- The last gear of a rover's axle, driving both wheels as one. Positions are along its axis, from one gearbox wall's inner face; the other wall is at 17 mm.
- Bearings: 688 (8 x 16 x 5 mm), just outside both faces. It must slide into them by hand.
- Half shafts: one from each side, 4.9 mm round, the last 7 mm milled to a 4 mm square. Their ends stop 0.25 mm short of the middle, at 8.5 mm.
- Pinion: 12 teeth, module 0.8, 20 degrees, shift +0.3, at 10.5 to 16.5 mm, centre 23.2 mm away. Ratio about 3.8.
- Room for the gear: 39.4 mm across.
- Two other gears come within 5.2 mm of the axis at 1 to 5 mm, and 5.4 mm at 6 to 10 mm.
- Torque: 1.5 N m lasting, 5 at stall, possibly all to one side.
- 100 a year.

The centre distance gives 58 teeth in all, so 46 here, shifted by -0.3. The tip circle is 37.9 mm and clears the room by 0.7 mm.

Both half shafts meet in one broached square, 12 mm long in the middle, so each has 5.75 mm of grip. At 5 N m on one shaft the flats see about 330 MPa at their edges. That calls for a hard surface, and so do the teeth: 16MnCr5, turned, broached, hobbed and case-hardened.

At each end I bore 5.5 mm down to the square. The square's rounded corners measure 5.3 mm across, so the broach passes, and only the length that works has to be broached. The journals keep a 1.25 mm wall. This is enough, as the torque goes from teeth to square without passing through them.

The body is 9.6 mm across, which leaves 0.4 mm to the nearest neighbouring gear. Six 7.5 mm holes lighten the web. The journals are ground to 7.995 mm.

The model, in CadQuery:

```python
"""Spool."""

import math
import cadquery as cq

LEAD_IN = 0.3
SLIP = 0.005
SPOOL_BEARING = (8, 16, 5)
MODULE, SHIFT, BACKLASH = 0.8, 0.3, 0.08
SPOOL_TEETH = 46


def polar(start, length, angle):
    return start[0] + length * math.cos(math.radians(angle)), start[1] + length * math.sin(math.radians(angle))


ROOM_Y = 14
FLOOR_Y = 31
THIRD_PLANE = 25
SPOOL_FACE = 5
SPOOL_BODY = 9.6
WHEEL_HOLE = 7.5
SQUARE = 4
SQUARE_PLAY = 0.05
SQUARE_R = 0.5
SOCKET_LENGTH = 12
SOCKET_RELIEF = 5.5


def tip_d(teeth, shift):
    return MODULE * (teeth + 2 + 2 * shift)


def gear_outline(teeth, shift, start_z):
    """Involute teeth of 20 degrees, the first on +x."""
    angle, pitch_r = math.radians(20), MODULE * teeth / 2
    base_r, root_r, tip_r = pitch_r * math.cos(angle), pitch_r - MODULE * (1.25 - shift), tip_d(teeth, shift) / 2
    thick = MODULE * (math.pi / 2 + 2 * shift * math.tan(angle)) - BACKLASH

    def half(r):
        roll = math.acos(min(1, base_r / r))
        return math.degrees(thick / 2 / pitch_r + math.tan(angle) - angle - math.tan(roll) + roll)

    low = max(base_r, root_r + 0.2)
    flank = [(r, half(r)) for r in (low, (low + tip_r) / 2, tip_r)]
    foot = half(low) + math.degrees(0.1 / root_r)
    wire = cq.Workplane("XY", origin=(0, 0, start_z)).moveTo(*polar((0, 0), root_r, -foot))
    for k in range(teeth):
        turn = 360 * k / teeth
        rise = [polar((0, 0), r, turn - a) for r, a in flank]
        fall = [polar((0, 0), r, turn + a) for r, a in reversed(flank)]
        end, after = (polar((0, 0), root_r, turn + a) for a in (foot, 360 / teeth - foot))
        wire = wire.lineTo(*rise[0]).threePointArc(rise[1], rise[2]).lineTo(*fall[0])
        wire = wire.threePointArc(fall[1], fall[2]).lineTo(*end)
        if k < teeth - 1:
            wire = wire.lineTo(*after)
    return wire.close()


def square_socket():
    side = SQUARE + SQUARE_PLAY
    return (
        cq.Workplane("XY", origin=(0, 0, SOCKET_FROM))
        .rect(side, side)
        .extrude(SOCKET_LENGTH)
        .edges("|Z")
        .fillet(SQUARE_R)
    )


ROOM_W, END_PLAY = FLOOR_Y - ROOM_Y, 0.1
SPOOL_TEETH_AT, SPOOL_END, SPOOL_HOLE_CIRCLE = THIRD_PLANE - ROOM_Y, SPOOL_BEARING[2], 21
SPOOL_SEAT = (SPOOL_BEARING[0] - SLIP) / 2
SOCKET_FROM = (ROOM_W - SOCKET_LENGTH) / 2
SPOOL = [
    (0, -SPOOL_END),
    (SPOOL_SEAT - LEAD_IN, -SPOOL_END),
    (SPOOL_SEAT, LEAD_IN - SPOOL_END),
    (SPOOL_SEAT, END_PLAY),
    (SPOOL_BODY / 2, END_PLAY),
    (SPOOL_BODY / 2, ROOM_W - END_PLAY),
    (SPOOL_SEAT, ROOM_W - END_PLAY),
    (SPOOL_SEAT, ROOM_W + SPOOL_END - LEAD_IN),
    (SPOOL_SEAT - LEAD_IN, ROOM_W + SPOOL_END),
    (0, ROOM_W + SPOOL_END),
]


def make_spool():
    wheel_holes = (
        cq.Workplane("XY", origin=(0, 0, SPOOL_TEETH_AT))
        .polarArray(SPOOL_HOLE_CIRCLE / 2, 0, 360, 6)
        .circle(WHEEL_HOLE / 2)
        .extrude(SPOOL_FACE)
    )
    wheel = gear_outline(SPOOL_TEETH, -SHIFT, SPOOL_TEETH_AT).extrude(SPOOL_FACE).cut(wheel_holes)
    return (
        cq.Workplane("XZ")
        .polyline(SPOOL)
        .close()
        .revolve(360, (0, 0, 0), (0, 1, 0))
        .union(wheel)
        .faces("<Z")
        .workplane(origin=(0, 0, 0))
        .hole(SOCKET_RELIEF, SPOOL_END + SOCKET_FROM)
        .faces(">Z")
        .workplane(origin=(0, 0, 0))
        .hole(SOCKET_RELIEF, SPOOL_END + SOCKET_FROM)
        .cut(square_socket())
    )


result = make_spool()
```
